Design the piece that joins a suction nozzle to the hollow motor shaft that turns it. Air is drawn through both.

- Datum: the motor's lower face; distances run downward.
- The shaft is 5 mm in diameter and ends at 22 mm. It has a flat from 13 to 19 mm.
- A 6 mm thick bracket lies directly under the motor.
- The nozzle has an M6 stem, 7 mm long. Its shoulder must seat at 29.8 mm, so the stem ends at 22.8 mm.
- An O-ring, 3 x 1 mm, seals between shaft and stem.
- Torque is 0.05 N m, with peaks of 0.09 N m, at up to 1440° a second. The nozzle carries 5 g.
- The nozzle must run true and be replaceable.
- The next nozzle is 43 mm away.
- Eight go into each of 50 machines a year, so 400.

Everything lies on one axis, so this is a turned sleeve, 13 mm in diameter and 20 mm long, with its lower end at the nozzle's seat. Its upper end is 9.8 mm below the motor, clear of the bracket.

One reamed 5 mm bore guides the shaft for 11 mm, which keeps the nozzle true. The lower 9 mm are tapped M6. That is 2 mm longer than the stem and leaves a chamber for the O-ring. Shaft and stem end 0.8 mm apart, so they squeeze the 1 mm ring by a fifth when the nozzle seats on the sleeve's face. Nothing in the bore stops the shaft, and a sleeve fixed 0.2 mm too low would leave the ring loose and leaking. So each sleeve is set with a flanged pin, 4.8 mm in diameter and 7.8 mm long, before ring and nozzle go in: the flange lies on the sleeve's lower face and the pin's end touches the shaft while the set screw is tightened. The pin is a fitter's tool, and one serves for all the sleeves.

An M3 set screw, 14 mm above the lower end, meets the shaft's flat. The peak of 0.09 N m is only 36 N at the shaft's surface. The 4 mm wall gives the screw its thread.

Brass C360 turns and taps quickly, and a steel nozzle does not seize in it when it is changed often.

The part in CadQuery (millimetres):

```python
"""Nozzle holder. z runs up from its lower end, which lies 29.8 mm below the motor's face; HOLDER_Z gives the heights of its ends above the nozzle's tip."""

import cadquery as cq

HOLDER_Z = (28.2, 48.2)
HOLDER_D = 13
HOLDER_BORE_L = 12
NOZZLE_THREAD_L = 9
MOTOR_SHAFT = 5


def span(pair):
    return pair[1] - pair[0]


length = span(HOLDER_Z)
holder = (
    cq.Workplane("XY")
    .circle(HOLDER_D / 2)
    .extrude(length)
    .edges("%CIRCLE")
    .chamfer(0.5)
    .faces("<Z")
    .workplane()
    .cboreHole(MOTOR_SHAFT, 6, NOZZLE_THREAD_L)  # has no stop: a flanged pin sets the shaft's end 7.8 above the lower end
)
screw_hole = (
    cq.Workplane("XZ", origin=(0, 0, length - HOLDER_BORE_L / 2))
    .circle(3 / 2)
    .extrude(HOLDER_D / 2)
)

result = holder.cut(screw_hole)
```
